- This is the top half of the cage round a 200 mm flying ball. Air must pass freely to four rotors inside.
- Datum: ball centre, z up. Outside: a 200 ± 2 mm sphere, with at most 20 mm cut off at the pole.
- Lower half: they meet on a zigzag seam, level at z +15 (bearings 90° + 72°k) and at z −15 (−90° + 72°k), each stretch ±13° long.
- Screws: ten, 1.7 × 6.5, from below at radius 92.6, one per level stretch. Heads seat 4.5 mm under the seam. The lower half has a socket there, 4.1 mm wide and 3.1 deep.
- Spokes: at the five low stretches a tongue 7.4 wide and 3.4 thick lies centred on the seam, out to radius 96.05, with a 4.3 mm hole on the screw's axis.
- Rotor tips sweep to radius 92.5, between z −4 and −9.
- A 149 g ball falls 1.5 m on a hard floor.
- 30,000 a year.

The cage must bend in a fall and spring back, so I use an impact-grade polypropylene, moulded along the polar axis. The shell is 1.6 mm thick, a football lattice with fifteen windows and a 90 mm polar opening. Core and cavity shut on each other in every window, so no slides are needed. A rim 2 mm wide stiffens the opening.

The seam's flanks aim at the ball's centre, which makes the halves centre each other. Each level stretch carries a tab 24.5 mm wide and 3.3 high. Its pocket is 1.7 mm deep, half the tongue, with 0.15 mm of play each side.

A 3.3 mm tab is too thin for a thread. So a 3.8 mm boss reaches 3.1 mm below the seam, through the tongue where there is one, and into the lower half's socket. That gives the screw about two diameters of full thread in a 1.2 mm pilot, and pins the spoke. The fall brings 2.2 J; a linear estimate puts the struts past yield, so drop tests must decide.

The part in build123d (millimetres):

```python
"""Upper cage."""

import functools
import math
from build123d import *

BALL_R = 100
SHELL = 1.6
POLE_HOLE, POLE_RIM_W, POLE_RIM_H = 90, 2, 2.4
POLE_Z = 88.5  # the ball is cut off at this height; the lower half is cut alike, and stands on its rim
SEAM_Z = 15  # the seam zigzags this far above and below the equator
SEAM_STRUT = 3.3  # each half's share of a level seam strut, and of a tab
SEAM_TURN = 13  # half the angle of a level stretch of the seam
HIGH, LOW = 90, -90  # bearing of the first high tab and of the first low tab
SILL = math.degrees(math.acos((SEAM_Z + SEAM_STRUT) / BALL_R))
BELT_SILL = math.degrees(math.acos((SEAM_STRUT - SEAM_Z) / BALL_R))
CROWN_WINDOW = [(33, 34.1, 2), (40.8, 34.4, 3), (57.2, 12.4, 3)]
PENTAGON_WINDOW = [(42.8, 0, 3), (56.4, 20.7, 3), (60.8, 20.7, 3), (SILL, 12.1, 3)]
BELT_WINDOW = [(59.3, 12.2, 3), (74.3, 20.2, 5), (83.5, 20.2, 5), (BELT_SILL, 12.7, 3)]
TAB_X, TAB_W, TAB_R = 89.5, 24.5, 1.5
POCKET_W, POCKET_H, POCKET_END, POCKET_RIB = 20, 1.7, 96.2, 1.2
CAGE_SCREW_X = 92.6
CAGE_PILOT = 1.2  # 0.7 d, for polypropylene
SOCKET_DEPTH = 1.4
DRAFT = 1
SHUT_DRAFT = 3
PLAY, LEAD_IN = 0.15, 0.3
BOSS = 3.8
PILOT = 1.35
SPOKE_W = 7.4
ON_BASE = (Align.CENTER, Align.CENTER, Align.MIN)


def oblong(x0, x1, y0, y1, radius=0):
    with BuildSketch() as plan:
        with Locations(((x0 + x1) / 2, (y0 + y1) / 2)):
            Rectangle(abs(x1 - x0), abs(y1 - y0))
        if radius:
            fillet(plan.vertices(), radius)
    return plan.sketch


def disc(d, x=0, y=0):
    with BuildSketch() as plan:
        with Locations((x, y)):
            Circle(d / 2)
    return plan.sketch


def drafted(plan, wide, narrow, draft=DRAFT):
    """The plan, full size at height wide, drawn in by the draft toward height narrow."""
    with BuildPart() as prism:
        extrude(plan, abs(narrow - wide), taper=draft)
    return Pos(0, 0, wide) * (prism.part if narrow > wide else prism.part.mirror(Plane.XY))


def pilot_hole(x, y, mouth, floor, d=PILOT):
    countersink = drafted(disc(d + 2 * LEAD_IN, x, y), mouth, mouth + math.copysign(0.6, floor - mouth), 35)
    return drafted(disc(d + 0.05, x, y), mouth, floor, 0.5) + countersink


def round_five(start):
    return PolarLocations(0, 5, start)


def on_ball(tilt, turn, radius=BALL_R):
    p, t = math.radians(tilt), math.radians(turn)
    return Vector(math.sin(p) * math.cos(t), math.sin(p) * math.sin(t), math.cos(p)) * radius


@functools.cache
def window(kind):
    """The cone that cuts a window. A sill is level, so its cone starts from the axis at that height."""
    corners, apex_z, level_edge = {"crown": (CROWN_WINDOW, 0, CROWN_WINDOW[-1][0]),
                                   "pentagon": (PENTAGON_WINDOW, SEAM_Z + SEAM_STRUT, None),
                                   "belt": (BELT_WINDOW, SEAM_STRUT - SEAM_Z, BELT_WINDOW[0][0])}[kind]
    apex = Vector(0, 0, apex_z)
    ring = corners + [(tilt, -turn, radius) for tilt, turn, radius in reversed(corners) if turn]
    axis = (on_ball((corners[0][0] + corners[-1][0]) / 2, 0) - apex).normalized()
    with BuildPart() as cone:
        for reach in (0.6 * BALL_R, 1.3 * BALL_R):
            plane = Plane(apex + axis * reach, x_dir=(0, 1, 0), z_dir=axis)

            def flat(tilt, turn):
                ray = on_ball(tilt, turn) - apex
                return plane.to_local_coords(apex + ray * (reach / ray.dot(axis)))

            with BuildSketch(plane) as outline:
                with BuildLine():
                    for a, b in zip(ring, ring[1:] + ring[:1]):
                        if a[0] == b[0] == level_edge:
                            ThreePointArc(flat(*a[:2]), flat(level_edge, 0), flat(*b[:2]))
                        else:
                            Line(flat(*a[:2]), flat(*b[:2]))
                make_face()
                for tilt, turn, radius in ring:
                    fillet(outline.vertices().sort_by_distance(flat(tilt, turn))[0], radius * reach / BALL_R)
        loft(ruled=True)
    return cone.part


@functools.cache
def seam_tooth():
    """One tooth of the zigzag seam. Its flanks aim at the ball's centre, so the halves centre each other."""
    swing = math.degrees(math.asin(SEAM_Z / BALL_R))
    flank = on_ball(90 + swing, SEAM_TURN).cross(on_ball(90 - swing, 36 - SEAM_TURN))
    with BuildPart() as tooth:
        for x in (0.8 * BALL_R, 1.2 * BALL_R):
            low, high = (-(flank.X * x + flank.Z * z) / flank.Y for z in (-SEAM_Z, SEAM_Z))
            with BuildSketch(Plane.YZ.offset(x)):
                Polygon((-low, -SEAM_Z), (low, -SEAM_Z), (high, SEAM_Z), (-high, SEAM_Z), align=None)
        loft(ruled=True)
    return tooth.part


def tab(seam):
    with BuildSketch() as plan:
        add(oblong(TAB_X, 1.1 * BALL_R, -TAB_W / 2, TAB_W / 2, TAB_R))
        Circle(BALL_R - SHELL - 0.3, mode=Mode.INTERSECT)
    faces = (seam, seam + SEAM_STRUT)
    return drafted(plan.sketch, *(faces if seam < 0 else faces[::-1]), SHUT_DRAFT)


def tab_pockets(seam):
    """A seat for the spoke's tongue, and a cell each side of it."""
    seat = SPOKE_W / 2 + PLAY
    cells = [(-seat, seat), (seat + POCKET_RIB, POCKET_W / 2), (-POCKET_W / 2, -seat - POCKET_RIB)]
    return [drafted(oblong(TAB_X - 2, POCKET_END, *cell, 0.4), seam, seam + POCKET_H) for cell in cells]


@functools.cache
def cage_blank():
    """The lattice of one half with solid tabs, pole upward."""
    with BuildPart() as cage:
        with Locations((0, 0, SEAM_Z)):
            Cylinder(1.1 * BALL_R, POLE_Z - SEAM_Z, align=ON_BASE)
        with round_five(LOW):
            add(seam_tooth())
        Sphere(BALL_R, rotation=(0, 0, HIGH), mode=Mode.INTERSECT)
        Sphere(BALL_R - SHELL, rotation=(0, 0, HIGH), mode=Mode.SUBTRACT)
        add(drafted(disc(POLE_HOLE + 2 * POLE_RIM_W), POLE_Z - 0.7, POLE_Z - POLE_RIM_H, 20))
        add(drafted(disc(POLE_HOLE + 0.2), POLE_Z - 4, POLE_Z, 2), mode=Mode.SUBTRACT)
        with round_five(LOW):
            add([window("crown"), window("belt")], mode=Mode.SUBTRACT)
        with round_five(HIGH):
            add(window("pentagon"), mode=Mode.SUBTRACT)
        for start, seam in ((HIGH, SEAM_Z), (LOW, -SEAM_Z)):
            with round_five(start):
                add(tab(seam))
    return cage.part


@functools.cache
def cage_half():
    with BuildPart() as cage:
        add(cage_blank())
        for start, seam in ((HIGH, SEAM_Z), (LOW, -SEAM_Z)):
            with round_five(start):
                add(tab_pockets(seam), mode=Mode.SUBTRACT)
    return cage.part


with BuildPart() as cage:
    add(cage_half())
    # The screws' holes pass through the high tabs, and are blind in the low ones
    for start, seam, skin in ((HIGH, SEAM_Z, 0), (LOW, -SEAM_Z, 0.8)):
        mouth = seam - POCKET_H - SOCKET_DEPTH
        with round_five(start):
            add(drafted(disc(BOSS, CAGE_SCREW_X), seam + POCKET_H, mouth))
            add(pilot_hole(CAGE_SCREW_X, 0, mouth, seam + SEAM_STRUT - skin, CAGE_PILOT), mode=Mode.SUBTRACT)

result = cage.part
```
